Two of a small quadcopter's four rotors turn anticlockwise, seen from above, and blow downward. This is their propeller, of the 2 inch class, mounted under a hanging motor.

- Seat: the motor bell's flat lower face, 9 mm across, taken as z = 0.
- A 1.5 mm shaft runs down the centre to z = −4.6 mm.
- Two M2x7 screws from below enter the bell, 5 mm apart across the axis; the threads in the bell are 2.2 mm deep.
- Rated 13 mN m at 57,000 rpm; peak 16 mN m at 63,000 rpm.
- Thrust of at least 1.6 N in bursts.
- It turns inside guard rings of 26.6 mm radius; the guard's top lies at z = −9.2 mm. A standoff boss on the guard reaches in to 26.0 mm from the axis, and the propeller goes in and out past it.
- It must survive light touches and be changed by a dealer.
- 4,000 a year, all of this hand.

Thin blades at 63,000 rpm need a tough plastic that fills fine edges, so this is moulded PA6. A blade of even section would see about 14 MPa at 8 mm from the axis (ρω²(R² − r²)/2); these taper and see less.

A diameter of 50.8 mm leaves 1.2 mm to the ring, and 0.6 mm to the guard's boss as the propeller is put in or taken out. Four blades with a pitch of 55.9 mm should take the motor's rated torque near 57,000 rpm and give about 2.4 N, an estimate to be tested.

The sections are cambered aerofoils, 0.75 to 0.95 mm thick in the outer part with 0.3 mm edges, all measured along the axis. Towards the hub they thicken to over 2 mm, and their twist is flattened to stay within its height.

The hub is 5 mm high, so M2x7 screws reach 2 mm into the bell. They sit between the blades, clear of the roots, and carry the torque: 16 mN m over 5 mm is 3.2 N each. The 1.5 mm bore centres the hub on the shaft.

CAD program (build123d, mm):

```python
"""Propeller CCW. It blows down as it turns anticlockwise, seen from above; z = 0 seats on the bell."""

from math import atan, cos, radians, sin, tan
from build123d import *

M2_CLEAR = 2.2
DRAFT, LEAD_IN = 0.6, 0.4
SHAFT_D = 1.5
PROP_D, PROP_PITCH, BLADES, HUB_D, HUB_H, PROP_SCREW_PITCH = 50.8, 55.9, 4, 9, 5, 5
PROP_SCREW_ANGLE = -45  # between the blades
BLADE_LEVEL, BLADE_RISE, BLADE_CAMBER = -2.5, 3.8, 0.03
BLADE_ROWS = [(3.2, -2.3, 2.3, 2.4, 0.8), (4.6, -2.4, 2.4, 2.2, 0.8), (6, -2.6, 2.5, 1.6, 0.5), (8, -3.1, 2.8, 1.3, 0.4), (11, -3.7, 3.4, 1.1, 0.35), (15, -3.2, 3.7, 0.95, 0.3),
              (19, -2.7, 3.5, 0.85, 0.3), (22.5, -2.3, 2.9, 0.8, 0.3), (24.3, -2.1, 2.1, 0.75, 0.3), (PROP_D / 2 - 0.1, -2, 1, 0.75, 0.3)]
AEROFOIL = [(0, 0), (0.12, 0.6), (0.4, 0.95), (0.7, 1), (0.92, 0.7), (1, 0)]  # from the trailing edge: share of the chord, and of the thickness beyond the edges'


def polar(reach, angle, centre=(0, 0)):
    return centre[0] + reach * cos(radians(angle)), centre[1] + reach * sin(radians(angle))


PROP_SCREWS = [polar(PROP_SCREW_PITCH / 2, PROP_SCREW_ANGLE + turn) for turn in (0, 180)]
HANGING = (Align.CENTER, Align.CENTER, Align.MAX)


def blade_line(radius, trailing, leading, shares):
    """Points of a blade's middle line, at shares of its chord. Its line of no lift has the nominal pitch, flattened at the root to the hub's height."""
    width = leading - trailing
    rise = min(width * tan(atan(PROP_PITCH / radians(360 * radius)) - 2 * BLADE_CAMBER), BLADE_RISE, 0.65 * width)
    return [Vector(radius, trailing + u * width, BLADE_LEVEL + (u - 0.5) * rise + 4 * u * (1 - u) * BLADE_CAMBER * width) for u in shares]


def blade_section(radius, trailing, leading, thickness, edge):
    shares, up = [u for u, _ in AEROFOIL], [Vector(0, 0, (edge + t * (thickness - edge)) / 2) for _, t in AEROFOIL]
    back, face = (Edge.make_spline([p + u * way for p, u in zip(blade_line(radius, trailing, leading, shares), up)], parameters=shares) for way in (1, -1))
    return Face(Wire([back, Edge.make_line(back @ 1, face @ 1), face, Edge.make_line(face @ 0, back @ 0)]))


def propeller_holes():
    with BuildPart(mode=Mode.PRIVATE) as holes:
        Cylinder(SHAFT_D / 2, HUB_H, align=HANGING)  # for the motor's 1.5 mm shaft
        Cone(SHAFT_D / 2, SHAFT_D / 2 + 0.2, LEAD_IN, align=HANGING)
        with Locations(*PROP_SCREWS):
            Cylinder(M2_CLEAR / 2, HUB_H, align=HANGING)
    return holes.part


sections, holes = [blade_section(*row) for row in BLADE_ROWS], propeller_holes()
with BuildPart() as propeller:
    Cone(HUB_D / 2, HUB_D / 2 - HUB_H * tan(radians(DRAFT)), HUB_H, align=HANGING, rotation=(0, 0, 45))
    blade = loft(sections, mode=Mode.PRIVATE)
    with PolarLocations(0, BLADES):
        add(blade)
    add(holes, mode=Mode.SUBTRACT)

result = propeller.part
```
